Needed: 60,000 a year, two for each exercise bike. The cap closes an end of the rear cross tube and surrounds the levelling foot there.

Lengths are from the tube's end, heights from the floor.

- Tube: 76 mm wide, 38 mm high, underside at 17 mm. Two 3.4 mm pilot holes in the underside, 40 mm in from the end and 26 mm each side of the middle.
- Levelling screw: M8, vertical, 17 mm in from the end. Its handwheel is 42 mm across and moves from 5 mm above the tube's top down to it; fingers must reach it from above.
- The plastic foot below rises to 13.7 mm.
- The cap may reach 50 mm past the tube's end and must stay 10 mm off the floor.
- It carries no weight, but takes kicks and mops. No sharp edges.

A hollow cap in polypropylene suits this place: it is tough when kicked, and injection moulding gives the rounded shape in one shot. The walls are 3 mm. Between the raised foot and the tube there is 3.3 mm, so the floor of the cap just fits.

The cap starts 52 mm in from the tube's end, which covers the levelling screw and both pilot holes. Two 4.5 mm holes in its floor take tapping screws from below, out of sight.

A 44 mm opening in the top leaves 1 mm round the handwheel, which can sink into it as the foot is screwed down. A 10 mm hole below passes the M8 screw. Slides in the mould form these holes.

The top is slightly crowned and the end is curved and leans inward, so there is no square corner for a shin. Its lowest edge reaches about 27 mm past the tube. The sides have 0.55 degrees of draft.

The brief forbids sharp edges. With no radius, the curved end would meet the cap's floor in an edge of only about 75 degrees, where a foot strikes first, so its whole rim is rounded to 2 mm. The outer edges of the top opening and the open end are rounded to 1 mm. The mould parts where the open end's radius begins, 1 mm in.

The part in FreeCAD (millimetres):

```python
"""Rear cap. z runs outward from its open end, which lies 52 mm in from the tube's end.

LEVEL_Y, REAR_CAP_Y and the 245 in CAP_SCREW are measured from the bike's middle, 285 mm from the tube's end.
"""

from math import radians, tan

import FreeCAD as App
import Part
from FreeCAD import Vector

X = Vector(1, 0, 0)
Z = Vector(0, 0, 1)
SIDES = (1, -1)  # right, left
WALL = 3
CLEAR = 4.5
STAB_Z = 36
LEVEL_Y = 268
REAR_CAP_Y = 233
CAP_LENGTH = 73
CAP_FLOOR = 13.4
CAP_SCREW = (26, 245)
END_ROUND = 2  # the curved end's rim
RIM_ROUND = 1  # the outer edges of the open end and the top opening


def rounded(corners, z, inset=0):
    """A wire at height z round corners (x, y, radius) that run anticlockwise, moved inward by inset."""
    points = [Vector(x, y, z) for x, y, _ in corners]
    arcs = []
    for k, (p, (_, _, r)) in enumerate(zip(points, corners)):
        a = (p - points[k - 1]).normalize()
        b = (points[(k + 1) % len(points)] - p).normalize()
        centre = p + Z.cross(a + b) * (r / (1 + a.dot(b)))
        arcs.append([centre + way.cross(Z).normalize() * (r - inset) for way in (a, a + b, b)])
    edges = []
    for k, (start, middle, end) in enumerate(arcs):
        edges.append(Part.LineSegment(arcs[k - 1][2], start).toShape())
        edges.append(Part.Arc(start, middle, end).toShape())
    return Part.Wire(edges)


def prism(corners, z0, z1, draft, inset=0):
    """An outline from z0 to z1, narrowing toward z1 by its draft."""
    narrowed = inset + (z1 - z0) * tan(radians(draft))
    return Part.makeLoft([rounded(corners, z0, inset), rounded(corners, z1, narrowed)], True, True)


def cylinder_y(radius, length, base):
    """A cylinder from base toward +y, with its seam on the +x side."""
    return Part.makeCylinder(radius, length).rotated(Vector(0, 0, 0), X, -90).translated(base)


def cap_body(wall=0):
    """A stabilizer cap with a crowned, sloping end; z along the tube, y up from the floor."""
    section = [(-44.5, CAP_FLOOR, 5), (44.5, CAP_FLOOR, 5), (42.5, 59, 4.9885), (0, 67, 199.541), (-42.5, 59, 4.9885)]
    crown = cylinder_y(190 - wall, 140, Vector(0, -70, -190))
    crown = crown.rotated(Vector(0, 0, 0), X, -16).translated(Vector(0, STAB_Z, CAP_LENGTH))
    return prism(section, -wall / 3, 90, 0.55, wall).common(crown)


top_hole = cylinder_y(44 / 2, 20, Vector(0, 50, LEVEL_Y - REAR_CAP_Y))
floor_hole = cylinder_y(10 / 2, 12, Vector(0, 8, LEVEL_Y - REAR_CAP_Y))
screw_holes = [cylinder_y(CLEAR / 2, 12, Vector(s * CAP_SCREW[0], 8, CAP_SCREW[1] - REAR_CAP_Y)) for s in SIDES]

# The outside is rounded while it is still solid
outside = cap_body()
curved_end = max(outside.Faces, key=lambda f: f.CenterOfMass.z)
outside = outside.makeFillet(END_ROUND, curved_end.Edges)
open_end = min(outside.Faces, key=lambda f: f.CenterOfMass.z)
outside = outside.makeFillet(RIM_ROUND, open_end.Edges)
outside = outside.cut(top_hole)
near_rim = Vector(0, 63, LEVEL_Y - REAR_CAP_Y)
top_rim = min(outside.Edges, key=lambda e: (e.CenterOfMass - near_rim).Length)
outside = outside.makeFillet(RIM_ROUND, [top_rim])

result = outside.cut(cap_body(WALL)).cut([floor_hole] + screw_holes)
Part.show(result)
```
